Payloads ride on a removable plate over the robot, 150 of which are built a year. Datum: plate centre, x rearwards, y right, mm.

It rests on four posts 15 mm square, centred on (±117.5, ±67.5), and two of 30 x 15 on (0, ±102.5). Flush M3 screws enter them at (±121, ±64), (±114, ±71) and (±10, ±102.5). Accessories bolt on with M4 screws on a 70 mm square about the centre, and their leads, with plugs up to 13 x 6, go down through the plate.

Two rangefinder holders hang below by magnets. Each needs a straight edge through (−73, ±96.5), facing outwards and 22.4° forward of square sideways. Ten millimetres inside this edge a key 43 long, 2.9 wide and 1 high enters the plate from below.

The load is 30 N at the middle. Pupils also carry the robot by this plate.

Holders that hang by magnets need steel. The plate is DC01 sheet, laser-cut, countersunk and powder coated, 2 mm thick so that it can take a flush M3 countersink 1.45 mm deep.

Under 30 N at mid-span, a strip only 80 mm wide over the 205 mm between the side posts sags about 0.5 mm and sees 29 MPa.

The outline is an octagon, 250 x 220 mm, drawn round the six posts. Its ends are 150 mm wide and its sides 80, which gives the slanted edges their 22.4°. The corners are rounded, for hands.

Each slanted edge has a slot of 53 x 3.5 mm, 10 mm in. It takes the holder's key with 0.3 mm of play on each side and lets the holder slide a little. The ends have slots of the same width. Four holes of 4.5 mm take the accessories, and four windows of 20 x 8 mm pass their plugs.

The model, in build123d:

```python
"""Top plate."""

from math import atan2, cos, degrees, radians, sin
from build123d import *

SIDES = (-1, 1)
m3_clear = 3.4
m3_sink = 6.3
sheet_t = 2
deck_l, deck_w, deck_r = 250, 150, 5
wing_l, wing_w = 80, 220
lid_obtuse_r = 12
edge_angle = degrees(atan2(wing_w - deck_w, deck_l - wing_l))
slot_w, slot_inset = 3.5, 10
end_slot_l, end_slot_y = 46, 29
slant_slot_l, slant_slot_at = 53, 56  # measured along the slanted edge from its corner
window_l, window_w, window_r, window_at = 20, 8, 3, 60
mount_hole_d, mount_hole_pitch = 4.5, 70
post_w = 15
post_screw = 3.5
side_screw_x = 10
post_x, post_y, side_post_y = (deck_l - post_w) / 2, (deck_w - post_w) / 2, (wing_w - post_w) / 2
corner_screws = [(post_screw, -post_screw), (-post_screw, post_screw)]
lid_screws = [(sx * (post_x + x), sy * (post_y + y)) for sx in SIDES for sy in SIDES for x, y in corner_screws]
lid_screws += [(sx * side_screw_x, sy * side_post_y) for sy in SIDES for sx in SIDES]


def slanted_edge(sx, sy, along, inset=0):
    """A point on one of the top plate's slanted edges, so far from its corner and so far inside."""
    a = radians(edge_angle)
    return sx * (deck_l / 2 - along * cos(a) - inset * sin(a)), sy * (deck_w / 2 + along * sin(a) - inset * cos(a))


def lid_outline():
    with BuildSketch() as sketch:
        half = [(deck_l / 2, -deck_w / 2), (deck_l / 2, deck_w / 2), (wing_l / 2, wing_w / 2), (-wing_l / 2, wing_w / 2)]
        Polygon(*half, *[(-x, -y) for x, y in half], align=None)
        fillet([v for v in sketch.vertices() if abs(v.X) > wing_l], deck_r)
        fillet([v for v in sketch.vertices() if abs(v.X) < wing_l], lid_obtuse_r)
        with GridLocations(deck_l - 2 * slot_inset, 2 * end_slot_y, 2, 2):
            SlotOverall(end_slot_l, slot_w, rotation=90, mode=Mode.SUBTRACT)
        for sx in SIDES:
            for sy in SIDES:
                with Locations(slanted_edge(sx, sy, slant_slot_at, slot_inset)):
                    SlotOverall(slant_slot_l, slot_w, rotation=-sx * sy * edge_angle, mode=Mode.SUBTRACT)
        with PolarLocations(window_at, 4):
            RectangleRounded(window_w, window_l, window_r, mode=Mode.SUBTRACT)
        with GridLocations(mount_hole_pitch, mount_hole_pitch, 2, 2):
            Circle(mount_hole_d / 2, mode=Mode.SUBTRACT)
    return sketch.sketch


with BuildPart() as plate:
    extrude(lid_outline(), sheet_t)
    with Locations(*[(x, y, sheet_t) for x, y in lid_screws]):
        CounterSinkHole(m3_clear / 2, m3_sink / 2, counter_sink_angle=90)

result = plate.part
```
